Behind its deck, our water-jumping robot stands on two foam pads. Design the bar that joins them, carries the tail and anchors both leg springs.

Datum: the centre plane, the feet's underside, and the bar's rear line. The tail boom, 3 mm wide, offers a level seat 8.2 mm up that ends in a 2 mm high shoulder 4.65 mm forward. On each side, a 1 mm sole has a hole 3.05 mm wide and 2.45 mm long, centred 16 mm out and 1.2 mm forward. The pad above it, from 1 to 2.6 mm up, has a notch from its inner edge to 17.55 mm out, 2.5 mm long.

Two upright 1.8 mm pins go in 2.9 mm either side of centre, 2.2 mm forward. A spring pulls each forward with 9.8 N, 3.2 mm below the seat. Landings put 1 N on each pad, centred 27.5 mm out and 20 mm behind the rear line. Boom and soles are ABS; five bars a year.

The pins sit right beside the boom, so the springs barely load the bar's arms. What bends those is the landing. Beside a pin's hole the bar is 2 mm thick and keeps 2.5 mm of its depth, and 1 N acting 25 mm further out gives 25 / 1.7 = 15 MPa. The same 1 N acts 22 mm behind the arm's middle, so it also twists the arm by 22 N mm. If the two strips beside the hole, each about 1.25 by 2 mm, took that by twisting alone, their shear would be 22 / (2 x 0.23 x 2 x 1.25²) = 15 MPa. Together that makes √(15² + 3 x 15²) = 30 MPa at most, which ABS bears, as it yields near 40.

I make an arch 35 mm wide from ABS, which cements to boom and soles. The top is 10.2 mm up at the middle and slopes down to the feet. In plan the bar tapers from 4.6 mm, where it fills the boom's seat, to 2.4 mm at the feet, where the pads' notches are narrow. The rear face stays straight, so the bar can lie on it while the taper and the arch are milled.

Each foot is 4 mm wide and ends in a 3 mm peg. The 1 mm shoulder beside the peg rests on the sole. The pins' holes are 1.85 mm, for glue.

CAD program (CadQuery, mm):

```python
"""Crossbar. An arch from pad to pad, drawn from the front: y is up, and z = 0 is its straight rear face."""

import cadquery as cq

GLUE_GAP = 0.05
CORNER_R = 0.6  # inside corners of the milled plates
RELIEF_D = 1.05  # drilled into the inside corners that take a square mate
SOLE_T = 1
PEG_W, PEG_L = 3, 2.4  # each foot's peg in its sole
BOOM_W = 3
BAR_Y, BAR_SPAN, BAR_MID_W, BAR_END_W = -39, 35, 4.6, PEG_L  # BAR_Y is its straight rear edge
BAR_TOP, BAR_T, BAR_END_TOP, BAR_FLAT_X, BAR_FOOT_X = 10.2, 2, 7.2, 5, 13.5
BAR_PEG_X = BAR_SPAN / 2 - PEG_W
ANCHOR_X = 2.9
ANCHOR_Y = -36.8
ANCHOR_D = 1.8


def mirrored(points):
    """A half outline and its mirror image about the second axis."""
    return [*points, *((-x, y) for x, y in reversed(points) if x)]


under, half = BAR_TOP - BAR_T, BAR_SPAN / 2
knee, shoulder = (BAR_FOOT_X, BAR_END_TOP - BAR_T), (BAR_PEG_X, SOLE_T)

arch = (
    cq.Workplane("XY")
    .polyline(mirrored([(BAR_FLAT_X, under), knee, (BAR_FOOT_X, SOLE_T), shoulder, (BAR_PEG_X, 0), (half, 0), (half, BAR_END_TOP), (BAR_FLAT_X, BAR_TOP)]))
    .close()
    .extrude(BAR_MID_W)
    .edges("|Z")
    .filter(lambda e: abs(abs(e.Center().x) - knee[0]) < 0.001 and abs(e.Center().y - knee[1]) < 0.001)
    .fillet(CORNER_R)
    .pushPoints(mirrored([shoulder]))
    .circle(RELIEF_D / 2)
    .cutBlind(BAR_MID_W)
)
plan = (
    cq.Workplane("XZ")
    .polyline(mirrored([(half, 0), (half, BAR_END_W), (BAR_FOOT_X, BAR_END_W), (BOOM_W / 2, BAR_MID_W)]))
    .close()
    .extrude(-BAR_TOP)
)
bar = (
    arch.intersect(plan)
    .copyWorkplane(cq.Workplane("XZ"))
    .pushPoints(mirrored([(ANCHOR_X, ANCHOR_Y - BAR_Y)]))
    .hole(ANCHOR_D + GLUE_GAP)
)

result = bar
```
